Eighteen filled eyeshadow pans, 26 mm across and 3 mm high, are glued into this part in six columns and three rows, each in the trade's standard well, 26.7 mm across and 4.4 mm deep, and are then pressed on by fingers and brushes. It is itself glued into a palette's tray, which measures 193 x 90.5 mm at its rim, 6 mm above the tray's floor, and narrows by 1° a side down to a 0.5 mm inside radius; a lid closes on that rim, and the floor is flat except for two dimples, 8 mm across and 0.5 mm deep, 15.75 mm either side of its centre along the length. We need 200,000 a year.

The wells set the height: 4.4 mm plus a 1.2 mm floor gives 5.6 mm, which stays 0.4 mm under the tray's rim. The well floors rest directly on the tray, so finger pressure goes straight down.

Pitches of 31.5 and 29.2 mm spread the wells evenly, with 4.8 mm between columns and 2.5 mm between rows. Left solid, the areas between four wells would sink, so the part is injection moulded in ABS and cored from below to walls of about 1.2 mm.

Between rows, two such walls almost touch and would leave a knife edge of steel in the tool. Webs 7 mm wide join them there, and 11 mm webs join the outer rows to the skirt.

The foot is 192.2 x 89.7 mm, about 0.3 mm clear a side, with a 0.4 mm chamfer for the tray's inside radius. The gate goes under a middle well, over a dimple.

CAD program (FreeCAD, mm):

```python
"""Insert."""

import FreeCAD as App
import Part
from FreeCAD import Vector
from math import radians, tan

DRAFT, ROOT_R = 1, 0.5  # degrees a side; radius round the wells' floors and at the outline's corners
TRAY_L = 193
TRAY_W = 90.5
COLUMNS, ROWS, PITCH_X, PITCH_Y = 6, 3, 31.5, 29.2
WELL_D, WELL_DEPTH = 26.7, 4.4  # standard well for a 26 mm pan
INSERT_WALL, INSERT_PLAY = 1.2, 0.4
SKIRT_T, SKIRT_CHAMFER = 1.4, 0.4  # the chamfer clears the tray's inside corner
WEB, SKIRT_WEB = 7, 11  # join the wells to each other and to the skirt
LEAN = tan(radians(DRAFT))
INSERT_H = WELL_DEPTH + INSERT_WALL
INSERT_L, INSERT_W = TRAY_L - 2 * INSERT_PLAY, TRAY_W - 2 * INSERT_PLAY

Z_AXIS = Vector(0, 0, 1)


def tapered_box(length, width, height, lean_x, lean_y):
    """Box centred on the Z axis, its sides leaning inwards by lean_x and lean_y per mm of height."""
    x, y = length / 2, width / 2
    x2, y2 = x - height * lean_x, y - height * lean_y
    wedge = Part.makeWedge(-x, 0, -y, -y2, -x2, x, height, y, y2, x2)
    return wedge.rotated(Vector(0, 0, 0), Vector(1, 0, 0), 90)


def grid(shape, pitch_x, pitch_y, columns, rows):
    """Copies of the shape in a rectangular array centred on the origin."""
    return [
        shape.translated(
            Vector((i - (columns - 1) / 2) * pitch_x, (j - (rows - 1) / 2) * pitch_y, 0)
        )
        for i in range(columns)
        for j in range(rows)
    ]


def bottom_edges(shape):
    """Edges of the lowest face."""
    return min(shape.Faces, key=lambda face: face.CenterOfMass.z).Edges


# Outline: two crossing slabs, with a quarter cone in each corner
core_l, core_w = INSERT_L - 2 * ROOT_R, INSERT_W - 2 * ROOT_R
corner = Part.makeCone(
    ROOT_R, ROOT_R - INSERT_H * LEAN, INSERT_H, Vector(0, 0, 0), Z_AXIS, 90
)
corners = [
    corner.rotated(Vector(0, 0, 0), Z_AXIS, angle).translated(
        Vector(sx * core_l / 2, sy * core_w / 2, 0)
    )
    for angle, sx, sy in ((0, 1, 1), (90, -1, 1), (180, -1, -1), (270, 1, -1))
]
body = tapered_box(INSERT_L, core_w, INSERT_H, LEAN, 0)
body = body.multiFuse([tapered_box(core_l, INSERT_W, INSERT_H, 0, LEAN)] + corners)
body = body.removeSplitter()
body = body.makeChamfer(SKIRT_CHAMFER, bottom_edges(body))

# Wells
well = Part.makeCone(WELL_D / 2 - WELL_DEPTH * LEAN, WELL_D / 2, WELL_DEPTH)
well = well.makeFillet(ROOT_R, bottom_edges(well))
well = well.translated(Vector(0, 0, INSERT_H - WELL_DEPTH))
wells = grid(well, PITCH_X, PITCH_Y, COLUMNS, ROWS)
body = body.cut(wells)

# Hollow underside, between the wells and the skirt
cup_r = WELL_D / 2 + INSERT_WALL
cup = Part.makeCone(cup_r - INSERT_H * LEAN, cup_r, INSERT_H)
cup = cup.rotated(Vector(0, 0, 0), Z_AXIS, 90)  # the seam lies inside a web
cups = grid(cup, PITCH_X, PITCH_Y, COLUMNS, ROWS)
webs = grid(
    tapered_box(WEB, WEB, INSERT_H, -LEAN, -LEAN), PITCH_X, PITCH_Y, COLUMNS, ROWS - 1
)
skirt_webs = grid(
    tapered_box(SKIRT_WEB, SKIRT_WEB, INSERT_H, -LEAN, -LEAN), PITCH_X, INSERT_W, COLUMNS, 2
)
hollow_h = INSERT_H - INSERT_WALL
hollow = tapered_box(INSERT_L - 2 * SKIRT_T, INSERT_W - 2 * SKIRT_T, hollow_h, LEAN, LEAN)
hollow = hollow.cut(cups + webs + skirt_webs)
top_edges = [edge for edge in hollow.Edges if edge.BoundBox.ZMin > hollow_h - 0.001]
hollow = hollow.makeFillet(ROOT_R / 2, top_edges)

result = body.cut(hollow)
Part.show(result)
```
